- Carries one solar wing at the satellite's wall, and turns it once a day.
- Datum: outer face of the wall, on the shaft axis; outward is positive.
- Two 6805 bearings (bore 25 mm) at −33 to −26 and −7 to 0, with a spacer between. A KM5 nut (M25 × 1.5, 7 mm thick) clamps them from inside.
- Inner end: a slip ring drives the shaft through two dogs, 7.9 mm wide and 4.5 mm long, centred 8 mm off the axis. They reach in to −50 and need 1 mm of end float.
- Outer end: the wing's bracket seats at +11, with a 15 mm centring bore 4 mm deep and two M6 screws 84 mm apart that reach 9 mm past its face.
- A 7 mm cable passes along the axis.
- 17 N m peak torque; about 300 N across at +46 during launch.
- Four a year.

Bearings, nut, bracket and slip ring all sit on one axis, so the shaft is turned from 304 bar in one piece, 70 mm long. Only the slot at the inner end is milled.

The 25 mm seat ends at a 28.6 mm shoulder, 1 mm high. It bears on the inner ring alone and holds the flange 1 mm off the wall. A 22.6 mm groove lets the M25 × 1.5 thread run out, so the nut can close on the bearing.

The flange is 100 mm across and 10 mm thick. Its M6 threads go right through, and the screws stop 1 mm short of the back. A 14.96 mm pilot, 3 mm high, centres the bracket.

A 10 mm bore passes the cable. Launch bending is 300 × 46 = 13.8 N m, or 9 MPa in the 25/10 mm section.

The slot is 8 mm wide and 7 mm deep. With the dogs starting 1 mm outside it, the float remains.

CAD program (CadQuery, mm):

```python
"""Stub shaft."""

import cadquery as cq

BODY_Y = 1524
SKIN, CORE = 0.5, 19
PANEL = CORE + 2 * SKIN
RADIATOR_Y = BODY_Y / 2
WING_Y = -1060
PITCH = 44
LINK_YS = [WING_Y + PANEL / 2 + PITCH * k for k in range(5, -1, -1)]  # inner boom, yoke, four panels
ROOT_BACK = 35
ROOT_SCREW = 42
ROOT_PILOT = 15
CABLE_BORE = 10
STUB_END = -56
SLOT_W = 8
SLOT_DEPTH = 7
STUB_FACE = -LINK_YS[0] - PITCH / 2 - ROOT_BACK - RADIATOR_Y
STUB_TOP = STUB_FACE + 3
EDGE = 0.4  # chamfer of the sharp edges

bore_r = CABLE_BORE / 2
pilot_r = (ROOT_PILOT - 0.04) / 2

# Half section (r, z), from the lower end up the outside
half_section = [
    (bore_r + EDGE, STUB_END),
    (11 - EDGE, STUB_END),
    (11, STUB_END + EDGE),
    (11, -45),
    (12.5 - EDGE, -45),
    (12.5, -45 + EDGE),
    # groove
    (12.5, -35),
    (11.3, -35),
    (11.3, -32),
    (12.5, -32),
    # shoulder
    (12.5, 0),
    (14.3 - EDGE, 0),
    (14.3, EDGE),
    (14.3, 1),
    # flange
    (50 - EDGE, 1),
    (50, 1 + EDGE),
    (50, STUB_FACE - EDGE),
    (50 - EDGE, STUB_FACE),
    # pilot
    (pilot_r, STUB_FACE),
    (pilot_r, STUB_TOP - EDGE),
    (pilot_r - EDGE, STUB_TOP),
    # cable bore
    (bore_r + EDGE, STUB_TOP),
    (bore_r, STUB_TOP - EDGE),
    (bore_r, STUB_END + EDGE),
]

shaft = (
    cq.Workplane("XZ")
    .polyline(half_section)
    .close()
    .revolve(360, (0, 0, 0), (0, 1, 0))
)

# Screw holes through the flange
shaft = (
    shaft.copyWorkplane(cq.Workplane("XY", origin=(0, 0, STUB_FACE)))
    .pushPoints([(ROOT_SCREW, 0), (-ROOT_SCREW, 0)])
    .hole(6)
)

slot = (
    cq.Workplane("XY", origin=(0, 0, STUB_END))
    .box(30, SLOT_W, SLOT_DEPTH, centered=(True, True, False))
)
shaft = shaft.cut(slot)  # takes the slip ring's dogs

result = shaft
```
